We need a brace for the wheel outriggers of a three-wheeled site cart. Datum: the outer side of the chassis rail, at its top edge.

The rail reaches 50 mm down from there. The outrigger's near side stands 65 mm outboard and runs from the datum's level to 60 mm above it. A cross tube, 50 mm wide with 5 mm walls, joins the two, from level to 70 mm up, and the brace is to lie against its front face. A wheel plate sits under the outrigger with its top at datum level and its edge 29 mm outboard of the rail; stay clear of it.

The wheel pushes the outrigger up with 2,600 N in a bump, 95 mm outboard of the rail. The chassis is welded steel, used outdoors. Quantity: 40 a year, one for each side of the cart.

The load wants a diagonal from low on the rail to high on the outrigger, and the wheel plate's corner sits right under that line. So the lower edge starts 28 mm down the rail and climbs to 36 mm up the outrigger. It passes half a millimetre above the plate's corner.

At the outrigger the brace lands on a 20 mm edge. If it alone took the 2,600 N, that edge would see 2,600/(20 × 6) = 22 MPa in shear. But the wheel's middle lies 30 mm further out, which would add 2,600 × 30/(6 × 20²/6) = 195 MPa in bending, close to the 235 MPa at which S235 yields. So the brace can't be left to do the work alone. The cross tube can: its section modulus is about 18,100 mm³, and at the rail it would see 2,600 × 95/18,100 = 14 MPa. Beside it, 6 mm S235 is plenty. On the rail's side it stands 20 mm above the top edge, which keeps the diagonal broad.

It is a flat five-sided plate without holes, cut by laser. The same blank turned over serves the other side of the cart. It is welded in and powder-coated with the chassis.

The part in CadQuery (millimetres):

```python
"""Gusset. x runs outboard from the rail's outer side, y up from the ground; the rail's top edge is at y = 256."""

import cadquery as cq

FRAME = 50
FRAME_Z = 231
DECK = FRAME_Z + FRAME / 2
SIDE_X = 415
TRACK = 1070
OUTRIGGER = 60
AXLE_TUBE_HALF = (TRACK - OUTRIGGER) / 2
GUSSET_T, GUSSET_FOOT, GUSSET_HEAD, GUSSET_LAND = 6, 228, 312, 20

span = AXLE_TUBE_HALF - SIDE_X - FRAME / 2
result = (
    cq.Workplane("XY")
    .polyline([
        (0, GUSSET_FOOT),
        (span, GUSSET_HEAD - GUSSET_LAND),
        (span, GUSSET_HEAD),
        (span - GUSSET_LAND, GUSSET_HEAD),
        (0, DECK + GUSSET_LAND),
    ])
    .close()
    .extrude(GUSSET_T)
)
```
